The legs of a fishing seat box are telescopic. This part sits at the lower end of the outer tube, guides the inner one and locks it at any height.

Heights are from the outer tube's lower end.
- Outer tube: 36 mm outside, 32.5 mm bore. Inner tube: 25 mm.
- At the leg's shortest setting, the tube's end is level with the underside of a beam that has a 37 mm hole; the part must not slip into it.
- An aluminium shoe, 9 mm wide and 24.5 mm long, lies just below the tube's end with its back 17 mm from the axis. An M6 screw presses it on the inner tube, through a nut 10 mm across flats and 5.2 mm thick.
- Hand torque reaches 2.5 N m; the lock must then hold 1,100 N wet.
- A sleeve reaching 24 mm below the inner tube's top must land on this part with at least 45 mm of inner tube still inside.
- Mud and grit; 18,000 a year.

The shape is full of pockets and repeats 18,000 times, so it is moulded in PA6-GF30.

A 30 mm spigot is bonded in the outer tube. The sleeve lands on its top, which leaves 30 + 24 = 54 mm of inner tube inside.

Opposite the shoe, two straight ribs stand 65 degrees to either side, and the inner tube wedges between them. At 2.5 N m the screw thrusts 2.5 / (0.2 x 0.006) = 2.1 kN. The three faces together press 3.37 times that, so with a wet friction of 0.18 they hold about 1,260 N.

The nut goes into a pocket open at the bottom, along the mould's pull, and bears on a 5.6 mm wall. Elsewhere the body is cored to walls of about 3 mm, but two spots are thinner. Behind the shoe's upper end, above the nut's boss, only 1.0 to 1.5 mm is left. The screw pushes the shoe away from that wall, but the wall still ties the body together across the shoe's pocket while the two ribs press it apart. At the upper corners of the nut's pocket, the boss's rounding leaves 1.3 mm. The first mouldings must be tightened to 2.5 N m and looked over for cracks at both spots. The shoe goes in through the bore, and the outer tube's end keeps it down.

Between shallow grip flutes, the top rim is 37.9 mm across. That is a lip of about 0.5 mm on the beam's hole, enough to locate the leg but not to carry the angler.

The model, in FreeCAD:

```python
"""Collar."""

from math import radians, tan

import FreeCAD as App
import Part
from FreeCAD import Vector

SIDES = (-1, 1)
DRAFT, FIT_DRAFT, RIB_DRAFT = 1, 0.6, 0.5
LAND = 3
LEG_BORE = 32.5
FLUTES = 16
INNER_D = 25
PLAY = 0.4
TIGHT = 0.1
BOND = 0.3
COLLAR_D, COLLAR_H, COLLAR_SPIGOT, BEAD_D, BEAD_H = 39, 31, 30, 44, 6
COLLAR_FLUTE = (6, 0.5, 22)  # diameter, depth and length
KNOB_DROP, KNOB_NUT_X, KNOB_BOSS, COLLAR_WALL = 19, 20, (31, 17), 3  # the nut's place and the wall
COLLAR_SHOE_W = 9
COLLAR_SHOE_BACK = 17
COLLAR_SHOE_LOW = -25
SHOE_PLAY = 0.7
COLLAR_VEE = (65, 1.8)
M6 = (6, 10, 4, 5.2)

ORIGIN, X, Z = Vector(0, 0, 0), Vector(1, 0, 0), Vector(0, 0, 1)


def lean(length, angle=RIB_DRAFT):
    return length * tan(radians(angle))


def drafted_round(z, radius, height, angle):
    """A cone on the axis that narrows from z, so far up or down."""
    end = radius - lean(abs(height), angle)
    if height > 0:
        return Part.makeCone(radius, end, height, Vector(0, 0, z))
    return Part.makeCone(end, radius, -height, Vector(0, 0, z + height))


def drafted_block(x, z, length, width, height, angle):
    """A block centred on x that narrows from z, so far up or down."""
    a, b, h = length / 2, width / 2, abs(height)
    s = lean(h, angle)
    block = Part.makeWedge(-a, 0, -b, s - b, s - a, a, h, b, b - s, a - s)
    block.Placement = App.Placement(Vector(x, 0, z), App.Rotation(X, 90 if height > 0 else -90))
    return block


def mouth(z, d, length):
    """The drafted way from z to a parallel seat of that diameter, so far up or down."""
    return drafted_round(z, d / 2 + lean(abs(length), FIT_DRAFT), length, FIT_DRAFT)


def rib(z, angle, x0, x1, width, height):
    """A drafted rib from x0 to x1 along the ray at that angle."""
    block = drafted_block((x0 + x1) / 2, z, x1 - x0, width, height, RIB_DRAFT)
    return block.rotated(ORIGIN, Z, angle)


(d, flats, _, nut), (flute, depth, length) = M6, COLLAR_FLUTE
(reach, width), slot_top = KNOB_BOSS, 6 - KNOB_DROP
bore = INNER_D + 2 * PLAY
vee_angle, vee_width = COLLAR_VEE

bead = drafted_round(-COLLAR_H, BEAD_D / 2, BEAD_H, DRAFT)
bead = bead.makeFillet(2, [e for e in bead.Edges if e.CenterOfMass.z > BEAD_H - COLLAR_H - 0.01])
collar = drafted_round(-COLLAR_H, COLLAR_D / 2, COLLAR_H, DRAFT).fuse(bead)

flute_x = COLLAR_D / 2 - lean(COLLAR_H, DRAFT) + flute / 2 - depth
groove = Part.makeCone(flute / 2 - lean(length), flute / 2, length, Vector(flute_x, 0, -length))
collar = collar.cut([groove.rotated(ORIGIN, Z, i * 360 / FLUTES) for i in range(FLUTES)])

# the knob's boss
boss_top = width / 2 - KNOB_DROP
boss_round = Part.makeBox(reach, width, 2 * COLLAR_H, Vector(0, -width / 2, boss_top - 2 * COLLAR_H))
boss_round = boss_round.makeFillet(7, [e for e in boss_round.Edges if e.BoundBox.XLength > 1])
boss = drafted_block((10 + reach) / 2, -COLLAR_H, reach - 10, width, COLLAR_H + boss_top, DRAFT)
boss = boss.common(boss_round)
spigot = drafted_round(0, (LEG_BORE - BOND) / 2, COLLAR_SPIGOT, FIT_DRAFT)
collar = collar.fuse(boss).fuse(spigot)

# cored between the ribs that bear the inner leg
core = drafted_round(-COLLAR_H, COLLAR_D / 2 - COLLAR_WALL, COLLAR_H - COLLAR_WALL, DRAFT)
core = core.fuse(drafted_round(-COLLAR_H, BEAD_D / 2 - COLLAR_WALL, BEAD_H - COLLAR_WALL, 30))
core = core.rotated(ORIGIN, Z, 180 - vee_angle)  # the seams fall within a rib
core = core.cut(rib(-COLLAR_WALL, 0, 5, COLLAR_D, COLLAR_SHOE_W + 2 * COLLAR_WALL, COLLAR_SHOE_LOW))
for s in SIDES:
    core = core.cut(rib(-COLLAR_WALL, 180 + s * vee_angle, 5, COLLAR_D, 4.2, -COLLAR_H))
collar = collar.cut(core)

low_mouth = mouth(-COLLAR_H, bore, COLLAR_H - COLLAR_WALL - LAND)
low_mouth = low_mouth.rotated(ORIGIN, Z, 180)  # the seam falls between the ribs
collar = collar.cut(Part.makeCylinder(bore / 2, LAND, Vector(0, 0, -COLLAR_WALL - LAND)))
collar = collar.cut(low_mouth)
collar = collar.cut(mouth(COLLAR_SPIGOT, bore, -COLLAR_SPIGOT - COLLAR_WALL))

# two ribs that the shoe wedges the leg between; their faces have no draft
vee_height = COLLAR_WALL + 2 - COLLAR_H
leg = Part.makeCylinder(INNER_D / 2, -vee_height, Vector(0, 0, vee_height - COLLAR_WALL))
for s in SIDES:
    vee = rib(-COLLAR_WALL, 180 + s * vee_angle, INNER_D / 2 - 0.5, INNER_D / 2 + 1.5, vee_width, vee_height)
    collar = collar.fuse(vee.cut(leg))


# the shoe goes in through the bore, and bears on the outer leg's end
def shoe_outline(z, offset):
    x0, x1, y = 8 + 1, COLLAR_SHOE_BACK - 1, COLLAR_SHOE_W / 2 - 1
    corners = [Vector(x0, -y, z), Vector(x1, -y, z), Vector(x1, y, z), Vector(x0, y, z)]
    return Part.makePolygon(corners + corners[:1]).makeOffset2D(offset)


shoe_lean = lean(COLLAR_SPIGOT - COLLAR_SHOE_LOW)
shoe = Part.makeLoft(
    [
        shoe_outline(COLLAR_SHOE_LOW, 1 + SHOE_PLAY - shoe_lean),
        shoe_outline(COLLAR_SPIGOT, 1 + SHOE_PLAY),
    ],
    True,
    True,
)
collar = collar.cut(shoe)

# the nut's slot and the screw's hole
slot_x, slot_w = KNOB_NUT_X + nut / 2, flats - TIGHT
slot_mouth = COLLAR_H + slot_top - LAND
slot_lean = 2 * lean(slot_mouth, FIT_DRAFT)
collar = collar.cut(Part.makeBox(nut, slot_w, LAND, Vector(KNOB_NUT_X, -slot_w / 2, slot_top - LAND)))
collar = collar.cut(
    drafted_block(slot_x, -COLLAR_H, nut + slot_lean, slot_w + slot_lean, slot_mouth, FIT_DRAFT)
)
collar = collar.cut(Part.makeCylinder((d + 0.5) / 2, reach, Vector(0, 0, -KNOB_DROP), X))

result = collar.removeSplitter()
Part.show(result)
```
